Design the pedestal that joins the robot's arm to its roof stand. The datum is the stand plate's top, on the arm's vertical axis.

Below: four M5 threads on a 91 mm circle, at 38° and 142° (rear) and at -52° and -128° (front), and two 4 mm dowels at x = ±45, standing 3.65 mm proud. Their spacing may be 0.1 mm out.

Above: the first joint module. Its rear end, 61.95 mm across, sits at z = 98.25. It takes eight M3 screws from below, at (±21.4, ±18) and (±9.6, ±26.3), and two 3 mm dowels on a 56 mm circle at 125° and 305°. Electronics 47 mm across hang below that face. A 77 mm cover tube continues upward from z = 113.65.

A 5.8 mm cable and a 2.2 mm lead arrive from behind at z = 49.65, out of a control box 56 mm wide and 73.65 mm high. The pedestal slides in from the front, 4 mm high, and drops onto the dowels. So the box follows its outside 0.3 mm off at the foot and up to 1.4 mm off on the flare, and liquid gasket closes that gap against rain. The moment reaches 70 N m, outdoors. 200 a year.

Nearly every interface is round and on one axis, so I turn it from 6061-T6, then drill it and paint it. The 62 mm bore, the lip, the foot's underside and the dowel holes are masked: the module has only 0.05 mm of play, which paint would fill.

At the top it matches the 77 mm cover tube. A 62 mm bore centres the module, which sits on a 3.5 mm lip; the 48 mm hole in the lip lets the electronics through. Below that the bore widens to 70 mm. The remaining 3.5 mm wall sees only 70,000 / 14,200 = 5 MPa.

The outside flares to a 106 mm foot for the M5 screws. Each has a 13 mm scoop cut straight down from above. Its inner edge is 39 mm from the axis and the tube's surface 38.5 mm, so a driver just clears the tube.

Two round dowel holes could jam with 0.1 mm of spacing error. One is a 4.02 mm reamed hole, the other a 6 × 4.05 mm slot pointing at it. A 10.5 mm hole at the back takes the cable and the lead.

The part in FreeCAD (millimetres):

```python
"""Arm base. z = 0 is the ground, 776.35 below the stand plate's top; x = y = 0 is the arm's axis, and +y is the rear."""

import math
import FreeCAD as App
import Part
from FreeCAD import Vector

SIDES = (1, -1)


def polar(r, angle):
    return r * math.cos(math.radians(angle)), r * math.sin(math.radians(angle))


def ring_of(d, count, start=0):
    return [polar(d / 2, start + 360 * k / count) for k in range(count)]


def grid(a, b):
    return [(i * a, j * b) for i in SIDES for j in SIDES]


PLATE = 6.35
STAND_Z = 770
STAND_TOP = STAND_Z + PLATE
TUBE_D, BASE_D, BASE_TOP, BASE_WAIST, BASE_CABLE_Z = 77, 106, 890, 850, 826
BASE_SCREWS, SCOOP_Z, SCOOP_D = [(s * x, y) for x, y in (polar(45.5, -52), polar(45.5, 38)) for s in SIDES], 790, 13
BLUE_FLOOR = 6
PILOT = 1
BLUE_TOP = 946
LIP = 3.5
LIP_D = 48
SMALL_PIN = (3, 8)
LARGE_PIN = (4, 10)
EASY = 0.02
BASE_PINS = ring_of(90, 2)
BASE_PIN_DEPTH, BASE_SLOT = 5, (6, 4.05)  # one dowel places the arm's base; the other clocks it, in a slot that points at the first
JOINT_SIZES = {  # a size 17 strain wave cup set, with its motor
    "Large": dict(width=6.5, cup=21.4, stack=14)}
RACE = 7
WEB = 6
WINDING = 4
BACK_D = 62
MODULE_PINS = ring_of(56, 2, 125)
MOUNT_SCREWS = grid(21.4, 18)
MOUNT_RINGS = {"Large": [*MOUNT_SCREWS, *grid(*polar(28, 70))]}
UP = (0, 0, 1)
DOWN = (0, 0, -1)
FORE = (0, -1, 0)
CLEAR = {3: 3.4, 5: 5.5}


def outline(corners):
    """A face through corners (u, v) or (u, v, radius); a negative radius is a chamfer."""
    points, runs = [Vector(c[0], 0, c[1]) for c in corners], []
    for k, corner in enumerate(corners):
        here, r = points[k], corner[2] if len(corner) > 2 else 0
        a, b = (points[k - 1] - here).normalize(), (points[(k + 1) % len(points)] - here).normalize()
        half = math.acos(max(-1, min(1, a.dot(b)))) / 2
        if r > 0:
            runs.append([here + a * (r / math.tan(half)), here + (a + b).normalize() * (r / math.sin(half) - r), here + b * (r / math.tan(half))])
        else:
            runs.append([here - a * r, here - b * r] if r else [here])
    edges = []
    for run, following in zip(runs, runs[1:] + runs[:1]):
        if len(run) > 1:
            edges.append((Part.Arc(*run) if len(run) == 3 else Part.LineSegment(*run)).toShape())
        if (following[0] - run[-1]).Length > 1e-6:
            edges.append(Part.LineSegment(run[-1], following[0]).toShape())
    return Part.Face(Part.Wire(edges))


def turned(profile):
    """The body that a profile of (radius, z) corners sweeps about Z."""
    return outline(profile).revolve(Vector(0, 0, 0), Vector(0, 0, 1), 360)


def plain(d, depth):
    return [(d / 2, 0), (d / 2, depth)]


def reamed(d, depth):
    """A blind reamed hole, drilled 1 deeper."""
    core = round(d - 0.2, 1) / 2
    return [*plain(d, depth), (core, depth), (core, depth + 1)]


def cleared(d, depth):
    return plain(CLEAR[d], depth)


def counterbored(d, head_d, head_depth, depth):
    return [*plain(head_d, head_depth), (CLEAR[d] / 2, head_depth), (CLEAR[d] / 2, depth)]


def drill(body, points, way, profile):
    """The body with holes of a profile (radius, depth) from points, UP or DOWN; their seams face away from the arm's axis."""
    tool = turned([(0, 0), *profile, (0, profile[-1][1])])
    flip = App.Rotation(Vector(1, 0, 0), 180 if way == DOWN else 0)
    holes = []
    for x, y, z in points:
        turn = App.Rotation(Vector(0, 0, 1), math.degrees(math.atan2(y, x)))
        holes.append(tool.transformed(App.Placement(Vector(x, y, z), turn * flip).toMatrix()))
    return body.cut(holes)


def level(points, z):
    return [(x, y, z) for x, y in points]


def slot(length, width, depth, centre):
    """A slot along X, from its centre up."""
    r, c = width / 2, (length - width) / 2
    wire = Part.Wire([
        Part.LineSegment(Vector(-c, -r, 0), Vector(c, -r, 0)).toShape(),
        Part.Arc(Vector(c, -r, 0), Vector(c + r, 0, 0), Vector(c, r, 0)).toShape(),
        Part.LineSegment(Vector(c, r, 0), Vector(-c, r, 0)).toShape(),
        Part.Arc(Vector(-c, r, 0), Vector(-c - r, 0, 0), Vector(-c, -r, 0)).toShape()])
    return Part.Face(wire).extrude(Vector(0, 0, depth)).translated(centre)


def joint_length(size):
    """From a module's output face to its back, through its stack."""
    j = JOINT_SIZES[size]
    room = RACE + j["cup"] + j["width"] + WEB
    plate = room + WINDING + 0.5 + j["stack"] + WINDING + 0.5
    return plate + 2.5


LARGE_L = joint_length("Large")
J1_Z = BLUE_TOP - BLUE_FLOOR + PILOT


def base_outside():
    return [(BASE_D / 2, STAND_TOP), (BASE_D / 2, SCOOP_Z - 5, 40), (TUBE_D / 2, BASE_WAIST - 14, 130), (TUBE_D / 2, BASE_TOP, -0.4)]


seat = J1_Z - LARGE_L
base = turned([*base_outside(), (BACK_D / 2, BASE_TOP, -0.6), (BACK_D / 2, seat), (LIP_D / 2, seat), (LIP_D / 2, seat - LIP), (35, seat - LIP), (35, STAND_TOP)])
base = base.rotated(Vector(0, 0, 0), Vector(0, 0, 1), 38)  # the seam runs through a screw's scoop, so the taper stays whole between scoops
base = drill(base, level(MOUNT_RINGS["Large"], seat), DOWN, cleared(3, LIP))
base = drill(base, level(MODULE_PINS, seat), DOWN, plain(SMALL_PIN[0] + EASY, LIP))
base = drill(base, level(BASE_PINS[:1], STAND_TOP), UP, reamed(LARGE_PIN[0] + EASY, BASE_PIN_DEPTH))
base = base.cut(slot(*BASE_SLOT, BASE_PIN_DEPTH, Vector(*BASE_PINS[1], STAND_TOP)))
base = drill(base, level(BASE_SCREWS, BASE_TOP), DOWN, counterbored(5, SCOOP_D, BASE_TOP - SCOOP_Z, BASE_TOP - STAND_TOP))
base = base.cut(Part.makeCylinder(10.5 / 2, 30, Vector(0, 60, BASE_CABLE_Z), Vector(*FORE)))

result = base
Part.show(result)
```
